A 5.9 t rail cart is lifted whole by shackles at four points on its sides. This part is one such point, and it also ties the cart's side member to its main beam.

- Heights are from the wheel-flange tips, distances from the cart's centre plane.
- Main beam: outer web face at 892.5 mm. Its lower flange has its top at height 176 and reaches out to 902.5.
- Top plate: underside at height 548.
- Side member: from 1,230 to 1,245 mm, lower edge at height 415.
- Load: 29 kN, since two of the four points may carry everything. Slings rise outside the cart's side, square to its length.
- The shackle pin is up to 36 mm thick and must be reached from the side with the cart complete.
- Painted, indoor use. 240 a year.

The shackle has to be reached below the side member, so the part must hang lower than that member and still brace it. One flat plate does both. It is laser-cut from 15 mm S235 and welded to the web, top plate and side member.

The 40 mm hole sits at 1,200 mm out and 287 mm up, well under the side member's edge. It leaves 25 mm of metal to the outer edge. If the whole pull went outward, 29,000/(2 × 25 × 15) = 39 MPa would shear it.

At the web the plate is 372 mm deep. The pull bends it there with 29 kN × 0.3075 m = 8.9 kN m, which is 26 MPa. The lower edge therefore rises toward the outside, where less depth is needed, and ends in a 30 mm radius. A notch at the top lets the plate pass under the side member and bear on its inner face.

CAD program (CadQuery, mm):

```python
"""Lifting plate."""

import cadquery as cq

GAUGE, SIDE_PLAY = 1435, 11  # standard gauge, between the heads of 24 kg/m rails
WHEEL_W = 130
FLANGE_T = 22
WHEEL_Y = (GAUGE - SIDE_PLAY) / 2 - FLANGE_T + WHEEL_W / 2
BEARING_OUT = 125  # from the wheel's middle to each bearing, and to the web over it
TOP_Z = 560
TOP_T = 12
UNDER_Z = TOP_Z - TOP_T
SIDE_Y, SIDE_T, SIDE_Z = 1245, 15, 415
WEB_T, BEAM_Z, BEAM_FLANGE_T, BEAM_LAND = 25, 151, 25, 10
WEB_Z = BEAM_Z + BEAM_FLANGE_T
BEAM_OUT = WHEEL_Y + BEARING_OUT + WEB_T / 2
LIFT_T = 15
LIFT_Z = 255
LIFT_HOLE = (1200, 287)
LIFT_HOLE_D = 40

inside = SIDE_Y - SIDE_T
plate = (
    cq.Workplane("XY")
    .polyline(
        [
            (BEAM_OUT, WEB_Z),
            (BEAM_OUT + BEAM_LAND, WEB_Z),
            (SIDE_Y, LIFT_Z),
            (SIDE_Y, SIDE_Z),
            (inside, SIDE_Z),
            (inside, UNDER_Z),
            (BEAM_OUT, UNDER_Z),
        ]
    )
    .close()
    .moveTo(*LIFT_HOLE)
    .circle(LIFT_HOLE_D / 2)
    .extrude(LIFT_T)
    .edges(cq.selectors.NearestToPointSelector((SIDE_Y, LIFT_Z, LIFT_T / 2)))
    .fillet(30)
)

result = plate
```
